The last gear of a robot's forearm drive turns the hollow spindle that carries the forearm, with up to 220 N m either way. A 17-tooth pinion of module 1.5 drives it at 66.75 mm centres. Take the end face of the spindle's taper bearing as datum: the pinion's face spans 1 to 33 mm from it, the spindle's involute spline (module 1, 46 teeth, 48 mm over the tips) lies 10 to 20 mm from it, and a thread for a 58 mm lock nut begins at 22 mm. The nut must clamp gear and bearing together. The housing leaves 115 mm across, filled with grease. The pair may have 0.03 mm of play. Yearly quantity: 1,000.

The centre distance gives 72 teeth and a tip diameter of 111 mm. The force at the teeth is 220 / 0.054 = 4.1 kN. An 18 mm face keeps their bending near 350 MPa at the peak, which calls for case-hardened 16MnCr5.

The hub is 60 mm across and 22.5 mm long, standing 2 mm proud towards the bearing and 2.5 mm towards the nut. It reaches just past the start of the thread, so the nut bears on the gear before it runs out of thread.

A spline is used rather than a key, as it shares the load all round a thin hollow spindle. Over 10 mm the 46 teeth see only about 10 MPa. The bore centres on the spline's tips with 0.02 mm of room.

The gear is hobbed on its plain 44 mm bore and case-hardened, with the bore and both end faces of the hub masked, as the broach cuts through these too, so that they take up no carbon. Hardening can move a bore of this size by a few hundredths, more than its 0.02 mm of room, so the spline is broached only after it, in steel that is still soft enough to cut. The teeth are ground last, on a splined arbor, so that both run true to each other. Its teeth are thinned by 0.015 mm.

CAD program (CadQuery, mm):

```python
"""J4 output wheel. Its axis is z; the taper bearing's end face lies at z = 212, and the brief's distances run from there toward -z."""

import math
import cadquery as cq

BACKLASH = 0.015
LEAD_IN = 0.4


def polar(radius, angle):
    return radius * math.cos(math.radians(angle)), radius * math.sin(math.radians(angle))


J4_WHEEL = (1.5, 72, 192, 210)  # module, count, start, end
HUB_START, HUB_END = 189.5, 212
HUB_D, RIM_D, BORE_D = 60, 111, 44
SPLINE = (1, 46)  # module, count
SPLINE_PLAY = 0.03


def flank(module, count, backlash):
    """Radius and half angle of an involute tooth at its root, the foot of its flank, mid-flank and tip."""
    pitch = module * count / 2
    base, root, tip = pitch * math.cos(math.radians(20)), pitch - 1.25 * module, pitch + module

    def involute(r):
        angle = math.acos(min(base / r, 1))
        return math.tan(angle) - angle

    foot = max(base, root + 0.25 * module)
    return [(r, math.degrees((math.pi * module / 2 - backlash) / (2 * pitch) + involute(pitch) - involute(r))) for r in (root, foot, (foot + tip) / 2, tip)]


def tooth_gaps(module, count, start, end):
    """The tooth gaps of a wheel; one gap lies on +x."""
    side = [polar(r, 180 / count - half) for r, half in flank(module, count, BACKLASH)]
    other = [(u, -v) for u, v in side]
    gap = (
        cq.Workplane("XY", origin=(0, 0, start))
        .moveTo(*other[1])
        .lineTo(*other[0])
        .lineTo(*side[0])
        .lineTo(*side[1])
        .threePointArc(side[2], side[3])
        .lineTo(side[3][0] + 1, side[3][1])
        .lineTo(other[3][0] + 1, other[3][1])
        .lineTo(*other[3])
        .threePointArc(other[2], other[1])
        .close()
        .extrude(end - start)
        .val()
    )
    return cq.Workplane("XY").polarArray(0, 0, 360, count).eachpoint(lambda loc: gap.moved(loc))


def spline_bore(module, count):
    """The broached outline of a hub for this spline."""
    side = [(r + 0.01, half) for r, half in flank(module, count, -SPLINE_PLAY)]
    tooth = [(r, -half) for r, half in side] + side[::-1]
    return [polar(r, (k + 0.5) * 360 / count + angle) for k in range(count) for r, angle in tooth]


rim_start, rim_end = J4_WHEEL[2:]
rim = (
    cq.Workplane("XY", origin=(0, 0, rim_start))
    .circle(RIM_D / 2)
    .circle(BORE_D / 2)
    .extrude(rim_end - rim_start)
    .edges(cq.selectors.RadiusNthSelector(-1))
    .chamfer(LEAD_IN)
)

blank = (
    cq.Workplane("XY", origin=(0, 0, HUB_START))
    .circle(HUB_D / 2)
    .circle(BORE_D / 2)
    .extrude(HUB_END - HUB_START)
    .union(rim)
    .faces("<Z or >Z")
    .edges()
    .chamfer(LEAD_IN)
)

broach = (
    cq.Workplane("XY", origin=(0, 0, HUB_START))
    .polyline(spline_bore(*SPLINE))
    .close()
    .extrude(HUB_END - HUB_START)
)

result = blank.cut(tooth_gaps(*J4_WHEEL)).cut(broach)
```
